The left side of a drone's camera gimbal needs a cheek that hides and guards it. Sizes are in mm from the ground and the body's middle: x forward, y left, z up.

- The gimbal's fixed left disc is 15 across, centred at x = 63.5, z = 25, with its outer face at y = 24.6. A cable loops outside it to y = 30. All this hangs on soft mounts and must move freely.
- The frame offers a lug, 3.2 thick, with its outer face at y = 22.3, from x = 41 to 49. It has two 1.1 mm screw holes right through it at x = 47, z = 32.3 and 37.3.
- The sensor pod above has its underside at z = 41.6 at x = 44, rising to 43.6 at x = 56.

Loads are knocks and handling, outdoors in the dry. Quantity: 200,000 a year.

A hollow shell does this best: closed outside, open toward the gimbal. I mould it in PC-ABS with a 1.1 mm wall.

It spans x = 43.6 to 74.8 and about z = 14 to 42, so it covers the disc all round and stays under the pod. Its outside reaches y = 35.4. That leaves about 4 mm beyond the cable loop for the gimbal to move. The faces step inward toward the outside, which rounds the cheek and lets it leave the mould.

The only fixing is at the rear upper corner, where the lug is. There the shell is filled to a solid boss. One well, 3 mm wide, sinks both screw heads to 1 mm from the lug, so short screws reach the frame and the heads lie out of sight. The well widens outward for the mould.

A well for each screw would leave the boss too thick to mould well. Beside them it would measure up to 3.2 mm, three times the wall, so the outside would sink there and the part would cool slowly. The one well has a round lower end and runs up to z = 39.6, with 0.5 mm corners there. No section beside it is over about 2.3 mm, and the thickest face the frame and the pod, where a slight sink stays hidden.

At full height, the well's rear wall would thin to 0.05 mm at the outside, a sharp edge 6 mm long. So it stops 1.5 mm short of the outside, where it is still 0.8 mm thick.

The model, in CadQuery:

```python
"""Left nose trim."""

import math
import cadquery as cq

WALL = 1.1  # moulded shells
DRAFT = 0.7
CLEAR_D = 1.6
TRIM_SCREWS = [(47, 32.3), (47, 37.3)]  # x, z
TRIM_Y = 22.3
TRIM_PROFILE = [(43.6, 17, 3), (74.8, 13, 10), (74.8, 35, 9), (53, 42.3, 12), (43.6, 41.25, 1.2)]


def tan(angle):
    return math.tan(math.radians(angle))


def oblong(x0, x1, z0, z1, r=0):
    return [(x0, z0, r), (x1, z0, r), (x1, z1, r), (x0, z1, r)]


def inset(corners, by):
    """The outline moved inward."""
    points = [cq.Vector(x, z) for x, z, _ in corners]
    turn = math.copysign(1, sum(a.cross(b).z for a, b in zip(points, points[1:] + points[:1])))
    moved = []
    for k, (_, _, r) in enumerate(corners):
        u = (points[k] - points[k - 1]).normalized()
        v = (points[(k + 1) % len(points)] - points[k]).normalized()
        p = points[k] + cq.Vector(-u.y - v.y, u.x + v.x) * (turn * by / (1 + u.dot(v)))
        moved.append((p.x, p.y, r and max(r - by * math.copysign(1, turn * u.cross(v).z), 0.25)))
    return moved


def outline(corners, y):
    """The closed run of x, z corners, each rounded to its radius, drawn at y."""
    points = [cq.Vector(x, z) for x, z, _ in corners]
    path = cq.Workplane("XZ", origin=(0, y, 0))
    for k, (p, (_, _, r)) in enumerate(zip(points, corners)):
        u = (points[k - 1] - p).normalized()
        v = (points[(k + 1) % len(points)] - p).normalized()
        half = u.getAngle(v) / 2
        start = p + u * (r / math.tan(half))
        path = path.lineTo(start.x, start.y) if k else path.moveTo(start.x, start.y)
        if r:
            middle = p + (u + v).normalized() * (r / math.sin(half) - r)
            end = p + v * (r / math.tan(half))
            path = path.threePointArc(middle.toTuple(), end.toTuple())
    return path.close().val()


def loft(wires):
    return cq.Workplane(obj=cq.Solid.makeLoft(wires, True))


def prism(corners, y0, y1, draft):
    """The outline drawn at y0 and extruded to y1, narrowing by the draft."""
    return loft([outline(corners, y0), outline(inset(corners, abs(y1 - y0) * tan(draft)), y1)])


def trim_form(wall):
    """A nose trim's outer body, or its room; it is open toward the gimbal."""
    wires = []
    for y, by in ((TRIM_Y - bool(wall), 0), (30.3, 0.3), (33.4 - wall * 0.5, 1.4), (35.4 - wall, 3.4)):
        corners = inset(TRIM_PROFILE, by + wall)
        rear = TRIM_PROFILE[0][0] + wall + by / 2
        wires.append(outline([(rear, *corners[0][1:]), *corners[1:-1], (rear, *corners[-1][1:])], y))
    return loft(wires)


def trim_well():
    """One well for both screw heads, and the step that ends its rear wall before it thins to a sharp edge."""
    x, z = TRIM_SCREWS[0]
    well = [(x - 1.5, z - 1.5, 1.45), (x + 1.5, z - 1.5, 1.45), (x + 1.5, 39.6, 0.5), (x - 1.5, 39.6, 0.5)]
    return prism(well, TRIM_Y + 1, TRIM_Y + 21, -DRAFT), prism(oblong(40, x - 0.5, 31, 45), 33.9, 37, -DRAFT)


trim = trim_form(0).cut(trim_form(WALL))

# boss of the two sunk screws
boss = prism(oblong(40, 49.5, 29.8, 46, 2.4), TRIM_Y, TRIM_Y + 14, -DRAFT).intersect(trim_form(WALL / 2))
trim = trim.union(boss)

holes = cq.Workplane("XZ", origin=(0, TRIM_Y, 0)).pushPoints(TRIM_SCREWS).circle(CLEAR_D / 2).extrude(-2)
trim = trim.cut(holes)

well, step = trim_well()
trim = trim.cut(well).cut(step)

result = trim
```
